Between a fixed mirror and a moving lens, a laser beam must stay shut in. A neck tube rises from the lens holder; this part hangs from the fixed shelf above and keeps the neck covered.

Datum: top face of the shelf, z = 0 upward, on the beam axis.
- The shelf is 10 mm thick, with a 30.1 mm bore and an M4 set screw from the side. A flange with a 24 mm opening lies on the shelf, at z = 0.
- Neck tube: 24 mm outside. Its top moves between z = -10 and z = -76.
- The lens holder's flat top moves with it, between z = -82 and z = -148.
- The two must never touch while moving, or the focus drive would feel it.
- Forty are needed each year.

Both ends of the stroke set the length. With the lens at its lowest, the neck's top is at -76 mm, and the sleeve must still reach past it. With the lens at its highest, the holder's top comes up to -82 mm, and the sleeve must end before it. That leaves 6 mm to place the lower end in. I put it at -80: 4 mm of overlap at the bottom of the stroke, 2 mm of air at the top.

So the part is 80 mm long, with its upper end flush with the shelf. Tube of 30 mm fits the bore, and a 2.5 mm wall gives a 25 mm inside, 0.5 mm clear all round the neck. 

It is plain 6063-T6 tube, sawn to length and black anodised. Extruded tube can come some 0.2 mm over its size, and the bore leaves only 0.1 mm: measure the bar first, and if it is over 30 mm, skim the outside to 30 mm before anodising. There are no holes or threads, so it can be turned or swapped end for end.

The part in build123d (millimetres):

```python
"""Beam sleeve. It is drawn upward from its lower end: z = 0 here is 80 mm below the shelf's top face."""

from build123d import *

X, Y, Z = Vector(1, 0, 0), Vector(0, 1, 0), Vector(0, 0, 1)
BEAM_TUBE = (30, 3)
SHELF_TOP = 1032
SLEEVE_BOTTOM = 952


def at(x=0, y=0, z=0, up=Z, along=None):
    """A place whose own z points up that way, and whose own x lies along the other."""
    return Location(Plane((x, y, z), x_dir=along or (X if abs(up.X) < 0.9 else Y), z_dir=up))


def boss(points, d, length, way=Z, mode=Mode.ADD):
    with Locations(*[at(*point, up=way) for point in points]):
        Cylinder(d / 2, length, align=(Align.CENTER, Align.CENTER, Align.MIN), mode=mode)


def hole(points, d, depth, way=Z):
    """Plain holes, or threads through a wall at their major diameter."""
    boss(points, d, depth, way, Mode.SUBTRACT)


def round_tube(d, wall, length):
    boss([(0, 0, 0)], d, length)
    hole([(0, 0, 0)], d - 2 * wall, length)


with BuildPart() as sleeve:
    round_tube(BEAM_TUBE[0], 2.5, SHELF_TOP - SLEEVE_BOTTOM)

result = sleeve.part
```
